Needed: 400 a year, for a carousel instrument used indoors.
- It holds a drive module above the chassis floor. Pulleys and a motor hang below the module's base plate.
- Datum: the carousel's axis on the floor's top face; x to the right, y to the rear.
- The base plate's underside lies 33.5 mm above the floor. Its screws, M4, are at (-30, -45), (80, -45), (-30, 199) and (30, 199).
- M4 threads in the floor at (-28, -23), (80, -23), (-28, 177) and (80, 177).
- An optical switch stands under the carousel, held by M3 screws at (0, 18.5) and (0, 37.5), on a face 2 mm above the floor. The floor, 1.5 mm thick, has an 8 mm hole under each of these two screws.
- The hanging motor is 42.3 square, centred at (0, 149), and ends 5.5 above the floor.
- Load: module 3.5 kg, and a hand's 50 N on the carousel 91 mm in front of the axis. Together they put about 80 N on the front pair of screws.

The base needs support at both ends and open room between them for pulleys and motor. One sheet does that: a flat bottom on the floor, a wall up at front and rear, and a flange turned outwards on each. It is 2 mm galvanised steel, laser-cut and bent four times.

The flanges' top faces lie at 33.5 mm, and the bottom's 2 mm puts the optical switch at its height. The hanging motor clears the bottom by 3.5 mm.

The front screws sit 11 mm out from the wall's middle. With 80 N there, the bend carries 880 N mm across 132 mm of width: 10 MPa. I keep the full width front to rear, so the blank stays a plain rectangle.

The base's and the switch's screws go into clinch nuts pressed in from below, since nobody can hold a loose nut there. The switch's nuts stand 1.5 mm out of the bottom and lie in the floor's 8 mm holes. The floor screws have 4.5 mm clearance holes.

CAD program (FreeCAD, mm):

```python
"""Module bracket. The origin is on the floor's top face, 63 mm behind the carousel's axis."""

import FreeCAD as App
import Part
from FreeCAD import Vector

FOOT_H = 27
AXIS_X, AXIS_Y = -86, -63  # the carousel's axis, from the instrument's middle
INDEX_R = 28
BASE_Z = 62
BASE_FRONT = -116
BASE_REAR = 144
BASE_SCREWS = [(-30, -108), (80, -108), (-30, 136), (30, 136)]
FORK_PITCH = 19
FORK_SCREWS = [(0, AXIS_Y + INDEX_R + s * FORK_PITCH / 2) for s in (-1, 1)]
CHASSIS_T = 1.5
FLOOR_Z = FOOT_H + CHASSIS_T
BRACKET_T, BRACKET_X, BRACKET_Y = 2, (-40, 92), (-99, 127)
BRACKET_SCREWS = [(AXIS_X + x, y) for x in (-28, 80) for y in (-86, 114)]
CLINCH = {3: (4.2, 6.3, 1.5), 4: (5.4, 7.9, 2)}  # shank, body, height


def folded(t, *corners):
    """The section of a sheet along its middle line, with an inside radius of one thickness.

    The corners are (y, z) points, and all bends are square.
    """
    radius = 1.5 * t
    points = [Vector(0, y, z) for y, z in corners]
    along = [(b - a).normalize() for a, b in zip(points, points[1:])]
    across = [Vector(1, 0, 0).cross(d) * (t / 2) for d in along]
    sides, starts, ends = [], [], []
    for side in (-1, 1):
        edges = []
        last = points[0] + across[0] * side
        starts.append(last)
        for i in range(1, len(points) - 1):
            centre = points[i] + (along[i] - along[i - 1]) * radius
            a = points[i] - along[i - 1] * radius + across[i - 1] * side
            b = points[i] + along[i] * radius + across[i] * side
            middle = centre + (points[i] - centre).normalize() * (a - centre).Length
            edges.append(Part.LineSegment(last, a).toShape())
            edges.append(Part.Arc(a, middle, b).toShape())
            last = b
        end = points[-1] + across[-1] * side
        edges.append(Part.LineSegment(last, end).toShape())
        ends.append(end)
        sides.append(edges)
    first_end = Part.LineSegment(starts[1], starts[0]).toShape()
    last_end = Part.LineSegment(ends[0], ends[1]).toShape()
    return Part.Face(Part.Wire(sides[0] + [last_end] + sides[1][::-1] + [first_end]))


t, (front, rear), top = BRACKET_T, BRACKET_Y, BASE_Z - FLOOR_Z - BRACKET_T / 2
section = folded(t, (BASE_FRONT, top), (front + 2, top), (front + 2, t / 2), (rear - 2, t / 2), (rear - 2, top), (BASE_REAR, top))
part = section.translated(Vector(BRACKET_X[0], 0, 0)).extrude(Vector(BRACKET_X[1] - BRACKET_X[0], 0, 0))

holes = []
for screws, radius in (
    (BASE_SCREWS, CLINCH[4][0] / 2),
    ([(x - AXIS_X, y) for x, y in BRACKET_SCREWS], 2.25),
    (FORK_SCREWS, CLINCH[3][0] / 2),
):
    for x, y in screws:
        holes.append(Part.makeCylinder(radius, top + 3 * t, Vector(x, y, -t)))

result = part.cut(holes)
Part.show(result)
```
